A quadcopter's plug-in arm needs a socket fixed between two body plates. This is the socket block for clockwise-rotor arms.

Datum: x outward on the arm's axis, z up, plate faces at z = ±17.5 mm.
- Arm's root plug: 13.96 mm shank, nose at x = −2. Its 90° cone seats on a 15.2 mm diameter at x = 23.5.
- A vertical taper pin rises from below at (5.5, −6.8). It is 4.47 mm thick up to z = −5.5 and 2.47 mm from z = 4.5 to its end at z = 12. It must be guided below and above the plug.
- Both plates have M3 clearance holes at (−1, ±9.5) and (13.5, 0) and a 3.1 mm locating hole at (−1, 0). The lower one has another at (6.5, −0.5).
- An electrical socket meets the face x = −4.5, with a 16 mm spigot 1 mm long and screws at z = ±11.5.
- Load: 42 N upward at x = 200.5.
- 4,000 a year.

The load makes 42 × 200.5 = 8.4 N m. A block that fills the 35 mm between the plates turns this into 240 N along each plate, so the wall runs full height, 26 mm wide and 9 thick.

Die-cast A380 suits 4,000 a year and forms wall, socket, post and locating pegs in one piece. A 3.6 mm upright rib joins the wall to a 6.5 mm post for the outer screws, and 3 mm gussets brace the socket sideways. Six pockets, cored 6.5 mm deep from the inner face, thin the heavy wall. The two side pockets end at y = ±10.9, clear of the wall's rounded corners, which leaves a rim at least 0.8 mm thick at the inner face. At ±11.5 the rim would be 0.5 mm thick, and only 0.3 mm toward the pockets' ends, which would not fill reliably. Wall, rib and post have 1.2° of draft.

Casting cannot hold the sliding fit, so the bore is reamed to 14 H7. That leaves 1.2 mm of wall in the 16.4 mm socket, and 0.6 mm at the lip of its seat. The pin's hole is 4.5 mm below the plug and 2.5 mm above it, in a boss on the −y side. Both diameters are reamed to H7, as the pin has only 0.03 mm of play in them. A 5.4 mm countersunk mouth leads the pin in.

CAD program (CadQuery, mm):

```python
"""Arm root CW. It is drawn as its mirror image, the CCW root, so y has the opposite sign to the brief's until the last step mirrors it."""

import math
import cadquery as cq

BAY_H = 35  # between the plates
CAST_DRAFT = 1.2
CORE_DRAFT = 3.5
M3 = 3
M3_PITCH = 0.5
SOCKET_D, SOCKET_END = 16.4, 23.5
SOCKET_BORE, SOCKET_CONE_D = 14, 15.2  # 14 H7, with a 90 deg seat at its mouth
WALL_T, WALL_W, WALL_R = 9, 26, 2.5
WALL_SCREW, POST_X, POST_D, RIB_T, GUSSET_T = (-1, 9.5), 13.5, 6.5, 3.6, 3
ROOT_THREAD, ROOT_HOLE = 6.5, 8  # depths
ROOT_PEGS = [(-1, 0), (6.5, 0.5)]
ROOT_PEG_D = 3
ROOT_PEG_L = 2
ROOT_POCKETS = [[(2.2, 9.1, 1), (6.8, 6.4, 1), (6.8, 20, 1), (2.2, 20, 1)], [(9.1, -7.2, 0.8), (10.9, -7.2, 0.8), (10.9, 7.2, 0.8), (9.1, 7.2, 0.8)]]  # (y, z, radius)
ROOT_POCKET_DEPTH = 6.5  # cored from the inner face
SEAT_D, SEAT_DEPTH = 16.2, 1  # for the arm socket
EAR_Z = 11.5
PILOT_HOLE = 1.8
PILOT_DEPTH = 6
PIN_AT, PIN_BOSS_R = (5.5, 6.8), 3.8
PIN_HOLE = 4.5
PIN_TIP_HOLE = 2.5
PIN_HOLE_END = 6
PIN_MOUTH = 5.4
POINT = 1 / math.tan(math.radians(118 / 2))  # a drill's point, for each millimetre of radius
ROOT_SCREWS = [WALL_SCREW, (WALL_SCREW[0], -WALL_SCREW[1]), (POST_X, 0)]
SOCKET_EARS = [(0, EAR_Z), (0, -EAR_Z)]  # (y, z)


def rounded(outline, corners):
    """A flat outline with its corners (x, y, radius) rounded."""
    sketch = cq.Sketch().face(outline.val())
    for x, y, radius in corners:
        sketch = sketch.reset().vertices(cq.selectors.NearestToPointSelector((x, y, 0))).fillet(radius)
    return sketch.reset()


def turned(profile, axis=(0, 1, 0)):
    """A round body from its half section."""
    return cq.Workplane("XZ").polyline(profile).close().revolve(360, (0, 0, 0), axis)


def along_arm(profile):
    """A round body about X from its half section (x, radius)."""
    return turned(profile, (1, 0, 0))


def root_pockets():
    """What is cored from the root's inner face: six pockets and the seat of the arm socket."""
    inner_face = cq.Plane.named("YZ", origin=(-WALL_T / 2, 0, 0))
    upper, side = [
        cq.Workplane(inner_face)
        .placeSketch(rounded(cq.Workplane().polyline([corner[:2] for corner in corners]).close(), corners))
        .extrude(ROOT_POCKET_DEPTH, taper=CORE_DRAFT)
        for corners in ROOT_POCKETS
    ]
    upper = upper.mirror("XY", union=True).mirror("XZ", union=True)
    side = side.mirror("XZ", union=True)
    seat = cq.Workplane(inner_face).circle(SEAT_D / 2).extrude(SEAT_DEPTH, taper=CORE_DRAFT)
    return upper.union(side).union(seat)


def root_body():
    """The arm root as cast, without its bore and holes."""
    x, y, rib, boss = WALL_T / 2, WALL_W / 2, RIB_T / 2, PIN_AT[0] + PIN_BOSS_R
    post, post_start = POST_D / 2, POST_X - 2
    outline = (
        cq.Workplane()
        .moveTo(-x - 0.5, -y)
        .lineTo(x, -y)
        .lineTo(x, -rib)
        .lineTo(post_start - math.sqrt(post**2 - rib**2), -rib)
        .radiusArc((post_start, -post), -post)
        .lineTo(POST_X, -post)
        .threePointArc((POST_X + post, 0), (POST_X, post))
        .lineTo(post_start, post)
        .radiusArc((boss, math.sqrt(post**2 - (post_start - boss) ** 2)), -post)
        .lineTo(boss, PIN_AT[1] + 2.5)
        .lineTo(x - 2, y)
        .lineTo(-x - 0.5, y)
        .close()
    )
    corners = [(-x - 0.5, -y, WALL_R), (x, -y, WALL_R), (x, -rib, 1), (boss, PIN_AT[1] + 2.5, PIN_BOSS_R), (x - 2, y, WALL_R), (-x - 0.5, y, WALL_R)]
    root = cq.Workplane().placeSketch(rounded(outline, corners)).extrude(BAY_H / 2, taper=CAST_DRAFT)

    # gussets from the wall to the socket's mouth
    gussets = (
        cq.Workplane()
        .polyline([(2, 1 - y), (SOCKET_END - 1, 0.6 - SOCKET_D / 2), (SOCKET_END - 1, SOCKET_D / 2 - 0.6), (2, y - 1)])
        .close()
        .extrude(GUSSET_T / 2, taper=CORE_DRAFT)
    )
    root = root.union(gussets).mirror("XY", union=True)
    root = root.cut(cq.Workplane("YZ", origin=(-x, 0, 0)).rect(2 * WALL_W, 2 * BAY_H).extrude(-2))
    root = root.union(cq.Workplane("YZ").circle(SOCKET_D / 2).extrude(SOCKET_END))
    root = root.cut(root_pockets())

    for peg, end in [(ROOT_PEGS[0], 1)] + [(peg, -1) for peg in ROOT_PEGS]:
        cone = cq.Solid.makeCone(ROOT_PEG_D / 2, ROOT_PEG_D / 2 - 0.1, ROOT_PEG_L, cq.Vector(*peg, end * BAY_H / 2), cq.Vector(0, 0, end))
        root = root.union(cq.Workplane(obj=cone))
    return root


def make_arm_root_ccw():
    bore, cone, half = SOCKET_BORE / 2, SOCKET_CONE_D / 2, BAY_H / 2
    guide, tip, mouth, tap_drill = PIN_HOLE / 2, PIN_TIP_HOLE / 2, PIN_MOUTH / 2, (M3 - M3_PITCH) / 2
    pin_hole = turned([(0, -half), (mouth, -half), (guide, mouth - guide - half), (guide, PIN_HOLE_END), (tip, PIN_HOLE_END + (guide - tip) * POINT), (tip, half), (0, half)])
    root = (
        root_body()
        .cut(along_arm([(-WALL_T / 2, 0), (SOCKET_END, 0), (SOCKET_END, cone), (SOCKET_END - cone + bore, bore), (-WALL_T / 2, bore)]))
        .cut(pin_hole.translate((*PIN_AT, 0)))
    )
    for end in (1, -1):
        for radius, depth in ((M3 / 2, ROOT_THREAD), (tap_drill, ROOT_HOLE)):
            root = root.cut(cq.Workplane("XY", origin=(0, 0, end * half)).pushPoints(ROOT_SCREWS).circle(radius).extrude(-end * depth))
    return root.cut(cq.Workplane("YZ", origin=(-WALL_T / 2, 0, 0)).pushPoints(SOCKET_EARS).circle(PILOT_HOLE / 2).extrude(PILOT_DEPTH))


piece = make_arm_root_ccw()

result = piece.mirror("XZ")
```
